Two tubes of a camera arm meet at a right angle behind the camera, and need a rigid, permanent corner that wires can pass through.

Datum: the point where the tube axes cross.
- Both tubes are 30 mm outside and 24 mm inside. The cross tube ends 16 mm from the datum, the forward tube 12 mm.
- The hub on the cross tube stands 59 mm from the datum and can slide 8 mm nearer.
- A rain sleeve leaves 26 mm above and below the axes.
- The forward tube carries the camera and brings 33 N m of bending into the corner.
- A loom with connectors on some ends has to be threaded round the bend during assembly. Any opening for this is closed with a 20 mm rubber plug.

Expect to make 12 a year.

Bending sets the sockets' depth. The forward tube's is 45 mm deep, so 33 N m presses its edges with 6 x 33,000 / (30 x 45²) = 3.3 MPa, which suits a bonded joint. The cross tube's is 35 mm deep and ends 51 mm from the datum, where the hub just reaches it at full travel.

I mill it from 6061 billet, each boss and socket along its own axis. The bosses are 46 and 40 mm across, inside the sleeve's 26 mm. Sockets are bored to 30.1 mm, which leaves room for adhesive, and an M5 screw from the side pins each tube.

Wire ways of 20 and 18 mm meet in the middle. A third hole of 20 mm, opposite the cross tube, lets a finger guide the loom round the bend, and then takes the plug.

The price of deep sockets in a small body is a web of only 0.95 mm where the two bores pass.

The model, in CadQuery:

```python
"""Elbow. z along the cross tube, from the forward tube's axis; the forward tube along -y; x up."""

import cadquery as cq

LEAD_IN = 0.5
SHAFT_BORE = 18
TUBE_D = 30
WIRE_WAY = 20
ELBOW_SOCKET = (16, 51)
SIDE_SOCKET = (12, 57)
ELBOW_D, SIDE_BOSS = 46, 40

LOCK_SCREW = (5, 8)
ELBOW_LOCK, SIDE_LOCK = ((mouth - floor) / 2 for floor, mouth in (ELBOW_SOCKET, SIDE_SOCKET))

r = ELBOW_D / 2
elbow = (
    cq.Workplane("XY")
    .moveTo(r, 0)
    .threePointArc((0, r), (-r, 0))
    .lineTo(-r, -r)
    .lineTo(r, -r)
    .close()
    .extrude(r, both=True)
)

# bosses
elbow = elbow.union(cq.Workplane("XY", origin=(0, 0, r)).circle(ELBOW_D / 2).extrude(ELBOW_SOCKET[1] - r))
elbow = elbow.union(cq.Workplane("XZ", origin=(0, -r, 0)).circle(SIDE_BOSS / 2).extrude(SIDE_SOCKET[1] - r))

# sockets; the cross tube's wire way runs on through the bottom, for threading the wires
elbow = (
    elbow.copyWorkplane(cq.Workplane("XY", origin=(0, 0, ELBOW_SOCKET[1])))
    .pushPoints([(0, 0)])
    .cboreHole(WIRE_WAY, TUBE_D + 0.1, ELBOW_SOCKET[1] - ELBOW_SOCKET[0])
    .copyWorkplane(cq.Workplane("XZ", origin=(0, -SIDE_SOCKET[1], 0)))
    .pushPoints([(0, 0)])
    .cboreHole(SHAFT_BORE, TUBE_D + 0.1, SIDE_SOCKET[1] - SIDE_SOCKET[0], depth=SIDE_SOCKET[1])
)

# lead-ins
for mouth in (">Z", "<Y", "<Z"):
    elbow = elbow.faces(mouth).edges(cq.selectors.RadiusNthSelector(0)).chamfer(LEAD_IN)

# lock screws
elbow = (
    elbow.copyWorkplane(cq.Workplane("YZ", origin=(ELBOW_D / 2, 0, 0)))
    .pushPoints([(0, ELBOW_SOCKET[0] + ELBOW_LOCK)])
    .hole(LOCK_SCREW[0], 10)
    .copyWorkplane(cq.Workplane("YZ", origin=(SIDE_BOSS / 2, 0, 0)))
    .pushPoints([(-SIDE_SOCKET[0] - SIDE_LOCK, 0)])
    .hole(LOCK_SCREW[0], 10)
)

result = elbow
```
